A tool changer locks by pushing six balls outward. Design the part that moves them, together with its stem. Datum: mating face, tool side positive, part in the locked position.

- Balls: 8 mm, centres at z 5.3, every 60°. Locked without a tool, they sit at radius 10.8; a tool stops them at 10.5. After 8 mm of forward travel they must be free to sink to 9.0 or less.
- Without air, the balls must not be able to drive it open.
- It slides in a 16 mm bore that ends at z 12, and goes in from that end.
- Stem guide: 9.0 mm bore, z −5 to −15, with a 9 × 1.5 mm O-ring at z −8.5 that seals on the stem.
- Piston: 9.0 mm register, floor at z −25; an M4 screw enters 6.7 mm from behind, past a 4.5 × 1 mm O-ring. The part must be held from the front while this is tightened.
- Pull: up to 383 N, a million times.
- 1,500 a year.

Balls rolling under load call for a hard track, so this is 16MnCr5, turned, case-hardened and ground. Nickel covers everything but the track.

From the stem forward, the track has a 45° lead that throws the balls out, a 20° taper that draws the tool up, a 12.6 mm cylindrical land and a 15° locking taper. The last multiplies the pull by 1 / tan 15° = 3.7, less friction. On the land the balls push square to the axis and cannot move the cam, which keeps the tool on without air. The two corners that the balls ride over are rounded to R3 to lower contact pressure. At full stroke the balls can sink to radius 8.75.

The head is 15.5 mm, to pass the bore. Three sloping slots in its end take a key for tightening; they stop about 1.2 mm short of the balls' contact. The 8.95 mm stem has a 0.8 mm recess for the O-ring, and full M4 thread from there to 7.2 mm deep.

The part in FreeCAD (millimetres):

```python
"""Cam. The cam with its stem, which is the piston's rod."""

from math import cos, radians, sin, tan
import FreeCAD as App
import Part
from FreeCAD import Vector

M4 = (4, 0.7, 3.3)
TAP_LEAD = 2.5  # pitches at a tap's tip that cut no full thread
TAP_ROOM = 1.5  # pitches of drilled hole under its tip
DRILL_POINT = 140
SMALL_EDGE = 0.2
ROD_D = 8.95
SEAL_LEAD = (0.3, 0.6)  # lead-in for a seal: across and along
STEM_END_Z = -25
BALL_D = 8
BALL_Z = 5.3
BALL_R = 10.8  # of their centres, locked without a tool; a tool's ring stops them 0.3 sooner, which is the reserve for wear
CAM_D = 15.5
CAM_FACE_Z = 11.8
CAM_ROOT_R = 1
CAM_BLEND_R = 3  # of the two corners that the balls ride over
LEAD_ANGLE = 45  # throws the balls out
DRAW_D = 11  # where the draw taper begins
DRAW_ANGLE = 20  # draws the tool up over its last millimetre
LAND_D = 12.6  # holds the balls without air
LAND_L = 1.2  # of stroke in which they lie level on it
LOCK_ANGLE = 15  # clamps
LAND_END_Z = BALL_Z + (BALL_D / 2 - (BALL_R - LAND_D / 2) * cos(radians(LOCK_ANGLE))) / sin(radians(LOCK_ANGLE))
LAND_START_Z = LAND_END_Z - BALL_D / 2 * tan(radians(LOCK_ANGLE / 2)) - LAND_L - CAM_BLEND_R * tan(radians(DRAW_ANGLE / 2))
DRAW_START_Z = LAND_START_Z - (LAND_D - DRAW_D) / 2 / tan(radians(DRAW_ANGLE))
LEAD_START_Z = DRAW_START_Z - (DRAW_D - ROD_D) / 2 / tan(radians(LEAD_ANGLE))
LOCK_END_Z = LAND_END_Z + (CAM_D - LAND_D) / 2 / tan(radians(LOCK_ANGLE))
SLOT_ANGLES = (30, 150, 270)
SLOT_W = 7
SLOT_R = 4.3  # of its floor, at the cam's face
SLOT_SLOPE = 35
SLOT_CORNER = 1
STEM_GLAND = (6.7, 0.8)  # diameter and depth
STEM_THREAD = 7.2  # of full thread, for a screw that enters 6.7


def point_length(d):
    return d / 2 / tan(radians(DRILL_POINT / 2))


def tapped(size, full):
    """The (diameter, depth) steps that tap and drill leave in a blind hole with that length of full thread."""
    d, pitch, drill = size
    return (d, full + TAP_LEAD * pitch), (drill, full + (TAP_LEAD + TAP_ROOM) * pitch)


def corner_arc(before, corner, after, radius):
    """The start, middle and end of the arc that rounds a corner."""
    u = (before - corner).normalize()
    v = (after - corner).normalize()
    half = u.getAngle(v) / 2
    inward = (u + v).normalize()
    length = radius / tan(half)
    return corner + u * length, corner + inward * (radius / sin(half) - radius), corner + v * length


def turned(outline):
    """A solid of revolution about Z from (radius, z) corners; a third number rounds that corner."""
    corners = [Vector(corner[0], 0, corner[1]) for corner in outline]
    edges, last = [], corners[0]
    for i in range(1, len(corners)):
        if len(outline[i]) == 3:
            start, middle, end = corner_arc(corners[i - 1], corners[i], corners[i + 1], outline[i][2])
            edges.append(Part.LineSegment(last, start).toShape())
            edges.append(Part.Arc(start, middle, end).toShape())
            last = end
        else:
            edges.append(Part.LineSegment(last, corners[i]).toShape())
            last = corners[i]
    edges.append(Part.LineSegment(last, corners[0]).toShape())
    return Part.Face(Part.Wire(edges)).revolve(Vector(0, 0, 0), Vector(0, 0, 1), 360)


def stepped_hole(z, *steps):
    """The room of a hole that runs up from z in (diameter, depth) steps, with the drill's point."""
    outline, top = [(0, z)], z
    for d, depth in steps:
        outline += [(d / 2, top), (d / 2, z + depth)]
        top = z + depth
    return turned([*outline, (0, top + point_length(steps[-1][0]))])


rod, head = ROD_D / 2, CAM_D / 2
cam = turned([
    (0, STEM_END_Z), (rod - SEAL_LEAD[0], STEM_END_Z), (rod, STEM_END_Z + SEAL_LEAD[1]), (rod, LEAD_START_Z, CAM_ROOT_R),
    (DRAW_D / 2, DRAW_START_Z, CAM_BLEND_R), (LAND_D / 2, LAND_START_Z, CAM_BLEND_R),
    (LAND_D / 2, LAND_END_Z), (head, LOCK_END_Z), (head, CAM_FACE_Z - SMALL_EDGE), (head - SMALL_EDGE, CAM_FACE_Z), (0, CAM_FACE_Z)])

# Three sloping slots in front of the ball track; a key holds the cam by them while its screw is tightened
slot = Part.makeBox(2 * SLOT_W, SLOT_W, SLOT_W, Vector(-SLOT_W, -SLOT_W / 2, 0))
floor_edges = [e for e in slot.Edges if abs(e.CenterOfMass.x) < 0.01 and e.CenterOfMass.z < 0.01]
slot = slot.makeFillet(SLOT_CORNER, floor_edges)
slot.rotate(Vector(0, 0, 0), Vector(0, 1, 0), 90 - SLOT_SLOPE)
slot.translate(Vector(SLOT_R, 0, CAM_FACE_Z))
for angle in SLOT_ANGLES:
    cam = cam.cut(slot.rotated(Vector(0, 0, 0), Vector(0, 0, 1), angle))

cam = cam.cut(stepped_hole(STEM_END_Z, STEM_GLAND, *tapped(M4, STEM_THREAD)))

result = cam.removeSplitter()
Part.show(result)
```
